Robot wrist, main housing. Datum: where bend axis and forearm axis cross.

- Rear joint, 585 mm back: spigot 88 × 4; eight M8 on 130 mm from 22.5°; 6 mm dowel there at 45°, up and to the right; rubber insert 76 × 12, squeezed 1.5 by the spigot.
- In front, a tilting body 92 wide swings ±140°; its nose sweeps a 110 mm radius.
- Its bearing sleeves enter from outside. Right: bore 94, face at 68, flange 111, eight M4 on 103, the first 22.5° from forward. Left: bore 58, face at 58, six M4 on 69, the first forward.
- Two motors, 60 square and 126 long, lie across, one from the right, 190 back, and one from the left, 290 back. Their plates bolt to the sleeve faces' planes: M5 at ±31 along, ±42.5 up.
- Side covers seat at 78 right, 68 left: M4 at 21, 109, 197, 285 back, 55.5 up and down, and one 408.5 back.
- A gauge sets the bend axis's zero: its pin needs a hole 6 wide and 6 deep in the top of the left cheek, over the bend axis, 56 left.

Drive torque 137 N m peak. Keep it light; coolant splashes. 300 a year.

The motors set the width. They are 126 mm long, exactly the distance between the two sleeve planes, so each fills the housing from one side to the other. A window 226 × 72 mm in both sides lets them in with their plugs on.

A fork, a hollow bay and a neck in one piece call for a sand casting. I use A356 to T6, cast on its side round two cores, with walls of 7 to 11 mm. Behind the throat, above and below, the metal gathers to 29 mm. Those two corners would shrink porous, so the foundry sets a riser over each and a chill at its lower end.

The fork is 96 mm wide, 2 mm clear of the body at each side. Its throat has a 116 mm radius, which clears the nose by 6 mm at any angle. The right cheek is 20 mm thick and the left 10, as the sleeve planes ask. The thick one is cast uppermost.

Each side has a pocket 10 mm deep inside the cover's joint. Its floor carries sleeve and motor plate, so one set-up machines bore, floor, joint and threads together, and the belts run true.

CAD program (CadQuery, mm):

```python
"""Wrist housing."""

import math
import cadquery as cq

FOREARM = 1800
DRAFT = 1.5
GASKET_GAP = 0.8
WASHER = (15, 1.6)  # hardened and captive, under the M8 heads of the forearm's three joints
FOREARM_DOWEL = (6, 16)
ZERO_HOLE = (6, 6)  # a reamed hole in the link on each side of an axis: at the axis's zero, the setting gauge's two pins enter them
LEAD = 0.5
PITCH = {3: 0.5, 4: 0.7, 5: 0.8, 6: 1, 8: 1.25, 10: 1.5, 12: 1.75, 16: 2}
TAP_DRILL = {3: 2.5, 4: 3.3, 5: 4.2, 6: 5, 8: 6.8, 10: 8.5, 12: 10.2, 16: 14}


class Bolts:
    """A set of screws: thread, length, the thickness that they clamp, and their places on the face."""

    def __init__(self, m, length, grip, places):
        self.m, self.length, self.grip, self.places = m, length, grip, places

    @property
    def thread(self):
        return math.ceil(self.length - self.grip + 1.5 * PITCH[self.m])

    @property
    def drilled(self):
        return self.thread + math.ceil(2 * PITCH[self.m])

    @property
    def dowel(self):
        """The place of a dowel on the screws' circle, midway between the first two."""
        (x, y), (u, v) = self.places[:2]
        return polar(math.hypot(x, y), math.degrees(math.atan2(y + v, x + u)))


def polar(r, angle):
    return r * math.cos(math.radians(angle)), r * math.sin(math.radians(angle))


def ring(pcd, count, start=0):
    return tuple(polar(pcd / 2, start + 360 * k / count) for k in range(count))


def grid(xs, ys):
    return tuple((x, y) for x in xs for y in ys)


def facing(way, at, x=0, y=0):
    """The plane square to an axis at that coordinate, looking along `way`, with its origin at x, y of the other two axes."""
    sign = 1 if way[0] == "+" else -1
    if way[1] == "X":
        return cq.Plane((at, x, y), (0, 0, 1), (sign, 0, 0))
    if way[1] == "Y":
        return cq.Plane((x, at, y), (1, 0, 0), (0, sign, 0))
    return cq.Plane((x, y, at), (1, 0, 0), (0, 0, sign))


PILOT_H = 4
TUBE_FRONT, COLLAR_D, COLLAR_T, COLLAR_PILOT = 1215, 148, 18, 88
COLLAR_BOLTS = Bolts(8, 35, COLLAR_T + WASHER[1], ring(130, 8, 22.5))
NECK_BACK = TUBE_FRONT - FOREARM
NECK_ROWS = [(NECK_BACK + 12, -47, 47, -47, 47, 3), (-520, -44, 44, -44, 44, 4), (-450, -44, 44, -45, 45, 4), (-410, -46, 46, -52, 52, 4), (-375, -48, 48, -58, 58, 4)]
LEAD_GRIP_D, LEAD_GRIP_T, LEAD_GRIP_SQUEEZE = 76, 12, 1.5  # rubber insert in the neck; the tube's spigot squeezes it on the leads
WRIST_BACK, WRIST_R, WRIST_CORNER, WRIST_WALL = -414, 61, 52, 7
BEND_FACE, TWIST_FACE, POCKET_DEPTH, POCKET_R = -78, 68, 10, 50  # cover faces: the bend drive is on the right, the twist drive on the left
FORK_GAP, CROTCH_R = 96, 116
WINDOW_X, WINDOW_H = (-372, -146), 72  # each motor goes in with its plugs on
COVER_BOSS_H = 16
COVER_SCREW_R = 55.5
COVER_BOLTS = Bolts(4, 25, COVER_BOSS_H + GASKET_GAP, (*grid(range(-285, 0, 88), (-COVER_SCREW_R, COVER_SCREW_R)), (WRIST_BACK + WRIST_R - COVER_SCREW_R, 0)))
BELT_PITCH = 5
PULLEY_TEETH = 24
BEND_BELT = 500
TWIST_BELT = 700
BEND_MOTOR_X, TWIST_MOTOR_X = [(PULLEY_TEETH * BELT_PITCH - belt) / 2 for belt in (BEND_BELT, TWIST_BELT)]
MOTOR_PLATE_T = 5
MOTOR_PLATE_BOLTS = Bolts(5, 12, MOTOR_PLATE_T, grid((-31, 31), (-42.5, 42.5)))
SLEEVE_FLANGE_T = 5
BEND_ZERO_Y = (56, 20)
BEND_PILOT = 94
BEND_SLEEVE_D = 111
BEND_SLEEVE_BOLTS = Bolts(4, 12, SLEEVE_FLANGE_T, ring(103, 8, 22.5))
TWIST_PILOT = 58
TWIST_SLEEVE_BOLTS = Bolts(4, 12, SLEEVE_FLANGE_T, ring(69, 6))
CENTRE = ((0, 0),)


def holes(plane, section, places):
    """Tools for holes of that half section, (radius, height) from the mouth down, in the face `plane`."""
    points = [(0, section[0][1]), *section, (0, section[-1][1])]
    tool = cq.Workplane("XZ").polyline(points).close().revolve(360, (0, 0, 0), (0, 1, 0)).val()
    return cq.Workplane(plane).pushPoints(places).eachpoint(lambda loc: tool.moved(loc), True)


def bored(plane, d, depth, places=CENTRE, above=0, lead=0):
    """Flat-bottomed holes; `above` clears what stands over the face, `lead` chamfers the mouth."""
    return holes(plane, [(d / 2 + lead, 0), (d / 2, -lead), (d / 2, -depth)] if lead else [(d / 2, above), (d / 2, -depth)], places)


def drilled(plane, d, depth, places=CENTRE, above=0):
    """Holes that end in the drill's point."""
    return holes(plane, [(d / 2, above), (d / 2, -depth), (0.05, -depth - 0.3 * d)], places)


def dowel_depth(dowel):
    return dowel[1] / 2 + 1


def tapped(plane, bolts):
    """Blind tapped holes for a set of screws."""
    r, core = bolts.m / 2, TAP_DRILL[bolts.m] / 2
    return holes(plane, [(r, 0), (r, -bolts.thread), (core, -bolts.thread), (core, -bolts.drilled)], bolts.places)


def last_up_to(values, limit):
    """The index of the last of the rising `values` that is not above `limit`."""
    return sum(value <= limit for value in values) - 1


def cross_section(x, y0, y1, z0, z1, n):
    """A full oval across x, y up and z to the right, widest at z = 0 and drafted from there; n = 2 is an ellipse, 6 nearly a square."""
    y, half, edges = (y0 + y1) / 2, (y1 - y0) / 2, []
    for high in (z1, z0):
        lean = math.tan(math.radians(DRAFT)) * abs(high) * min(n - 2, 1)
        turns = [k * math.pi / 400 for k in range(401)]
        rise = [abs(math.sin(t)) ** (2 / n) if 0 < k < 400 else 0 for k, t in enumerate(turns)]
        fine = [cq.Vector(x, -high * r, y + (half - lean * r) * math.copysign(abs(math.cos(t)) ** (2 / n), math.cos(t))) for t, r in zip(turns, rise)]
        run = [0]
        for a, b in zip(fine, fine[1:]):
            run.append(run[-1] + (b - a).Length)
        points = [fine[0]]
        for k in range(1, 12):
            s = run[-1] * k / 12
            i = last_up_to(run, s)
            points.append(fine[i] + (fine[i + 1] - fine[i]) * ((s - run[i]) / (run[i + 1] - run[i])))
        points.append(fine[-1])
        ways = [cq.Vector(0, -way * high, -lean).normalized() * (run[-1] / 12) for way in (1, -1)]
        edges.append(cq.Edge.makeSpline(points, tangents=ways, parameters=list(range(13)), scale=False))
    return cq.Wire.assembleEdges(edges)


def flowing(rows, wall=0, count=10):
    """A smooth solid through rows of (x, y0, y1, z0, z1, n), on curves that never overshoot them; with `wall`, the room inside it."""
    rows = [(x, y0 + wall, y1 - wall, z0 + wall, z1 - wall, n) for x, y0, y1, z0, z1, n in rows]
    rates = [[(v - u) / (b[0] - a[0]) for u, v in zip(a, b)] for a, b in zip(rows, rows[1:])]
    slopes = [rates[0], *([2 * p * q / (p + q) if p * q > 0 else 0 for p, q in zip(a, b)] for a, b in zip(rates, rates[1:])), rates[-1]]
    sections = []
    for i in range(count):
        x = rows[0][0] + (rows[-1][0] - rows[0][0]) * i / (count - 1)
        k = min(last_up_to([row[0] for row in rows], x), len(rows) - 2)
        h = rows[k + 1][0] - rows[k][0]
        t = (x - rows[k][0]) / h
        row = [(1 + 2 * t) * (1 - t) ** 2 * a + t * (1 - t) ** 2 * h * p + t * t * (3 - 2 * t) * b + t * t * (t - 1) * h * q for a, b, p, q in zip(rows[k], rows[k + 1], slopes[k], slopes[k + 1])]
        sections.append(cross_section(*row))
    return cq.Solid.makeLoft(sections)


def rounded(width, height, r):
    return cq.Sketch().rect(width, height).vertices().fillet(r)


def opposite(place):
    """A place on a face that looks along one way, as seen on one that looks along the other."""
    return place[0], -place[1]


SIDE = facing("-Y", 0)  # x forward, y up, its normal to the robot's right
HUB_AXIS = facing("+Y", 0)


def wrist_outline(plane, r):
    """The side outline of the wrist at half depth r: round about the bend axis, with two corners behind."""
    back, corner = WRIST_BACK + WRIST_R - r, WRIST_CORNER - WRIST_R + r
    return (
        cq.Workplane(plane)
        .moveTo(0, -r)
        .threePointArc((r, 0), (0, r))
        .lineTo(back + corner, r)
        .tangentArcPoint((back, r - corner), relative=False)
        .lineTo(back, corner - r)
        .tangentArcPoint((back + corner, -r), relative=False)
        .close()
    )


BEND_FLOOR, TWIST_FLOOR = facing("-Y", BEND_FACE + POCKET_DEPTH), facing("+Y", TWIST_FACE - POCKET_DEPTH)
NECK_FACE, LEAD_GRIP_SEAT = facing("-X", NECK_BACK), PILOT_H + LEAD_GRIP_T - LEAD_GRIP_SQUEEZE
CHEEK_ZERO = facing("+Z", WRIST_R + 0.5, 0, BEND_ZERO_Y[0])
COLLAR_THREAD = COLLAR_T + 5


def wrist_form():
    collar = (
        cq.Workplane("XY")
        .polyline([(NECK_BACK, 0), (NECK_BACK, COLLAR_D / 2), (NECK_BACK + COLLAR_T + 2, COLLAR_D / 2), (NECK_BACK + COLLAR_T + 12, 0)])
        .close()
        .revolve(360, (0, 0, 0), (1, 0, 0))
        .edges("%CIRCLE")
        .edges(">X")
        .fillet(4)
    )
    return (
        wrist_outline(SIDE, WRIST_R + 2)
        .extrude(-BEND_FACE, taper=DRAFT)
        .union(wrist_outline(HUB_AXIS, WRIST_R + 2).extrude(TWIST_FACE, taper=DRAFT))
        .union(cq.Workplane(obj=flowing(NECK_ROWS)))
        .union(collar)
    )


def wrist_cores():
    inner = BEND_FACE + POCKET_DEPTH + 11, TWIST_FACE - POCKET_DEPTH - 11
    back = WRIST_BACK + 14
    bay = (
        cq.Workplane(facing("+Y", inner[0], (back - CROTCH_R - 10) / 2))
        .placeSketch(rounded(-CROTCH_R - 10 - back, 2 * (WRIST_R - WRIST_WALL), 36))
        .extrude(inner[1] - inner[0])
    )
    window = rounded(WINDOW_X[1] - WINDOW_X[0] + 4, WINDOW_H + 4, 9)
    for way, reach in (("-Y", 105), ("+Y", 95)):
        bay = bay.union(cq.Workplane(facing(way, 0, sum(WINDOW_X) / 2)).placeSketch(window).extrude(reach, taper=DRAFT))
    neck_end = cq.Workplane("YZ", origin=(NECK_BACK + LEAD_GRIP_SEAT + WRIST_WALL, 0, 0)).rect(200, 200).extrude(-50)
    bay = bay.union(cq.Workplane(obj=flowing(NECK_ROWS, WRIST_WALL + 1)).cut(neck_end))
    bay = bay.union(
        cq.Workplane("XY")
        .polyline([(NECK_BACK - 55, 0), (NECK_BACK - 50, 32), (NECK_BACK + 30, 32), (NECK_BACK + 30, 0)])
        .close()
        .revolve(360, (0, 0, 0), (1, 0, 0))
    )
    bores = (
        cq.Workplane("XY")
        .polyline([(0, -100), (BEND_PILOT / 2 - 5, -100), (BEND_PILOT / 2 - 2, 0), (TWIST_PILOT / 2 - 2, 0), (TWIST_PILOT / 2 - 5, 90), (0, 90)])
        .close()
        .revolve(360, (0, 0, 0), (0, 1, 0))
    )
    fork = (
        cq.Workplane("XY")
        .polyline([(0, -FORK_GAP / 2), (CROTCH_R - 1.5, -FORK_GAP / 2), (CROTCH_R, 0), (CROTCH_R - 1.5, FORK_GAP / 2), (0, FORK_GAP / 2)])
        .close()
        .revolve(360, (0, 0, 0), (0, 1, 0))
        .faces("<Y or >Y")
        .edges("%CIRCLE")
        .fillet(5)
        .union(bores)
    )
    return bay, fork


case = wrist_form()
for core in wrist_cores():
    case = case.cut(core)
case = (
    case.cut(bored(NECK_FACE, COLLAR_PILOT, PILOT_H + 1, lead=LEAD))
    .cut(bored(NECK_FACE, LEAD_GRIP_D, LEAD_GRIP_SEAT))
    .cut(bored(NECK_FACE, COLLAR_BOLTS.m, COLLAR_THREAD, COLLAR_BOLTS.places))
    .cut(bored(NECK_FACE, FOREARM_DOWEL[0], dowel_depth(FOREARM_DOWEL), [opposite(COLLAR_BOLTS.dowel)]))
    .cut(drilled(CHEEK_ZERO, *ZERO_HOLE, above=3))
)
for floor, pilot, bolts, x in ((BEND_FLOOR, BEND_PILOT, BEND_SLEEVE_BOLTS, BEND_MOTOR_X), (TWIST_FLOOR, TWIST_PILOT, TWIST_SLEEVE_BOLTS, TWIST_MOTOR_X)):
    face = cq.Plane(floor.origin + floor.zDir * POCKET_DEPTH, floor.xDir, floor.zDir)
    case = (
        case.cut(wrist_outline(floor, POCKET_R).extrude(POCKET_DEPTH))
        .cut(bored(floor, pilot, 24, lead=LEAD))
        .cut(tapped(floor, bolts))
        .cut(bored(floor, MOTOR_PLATE_BOLTS.m, 14, [(x + u, v) for u, v in MOTOR_PLATE_BOLTS.places]))
        .cut(tapped(face, COVER_BOLTS))
    )
case = case.cut(bored(BEND_FLOOR, BEND_SLEEVE_D + 1, 0, above=POCKET_DEPTH))

result = case
```
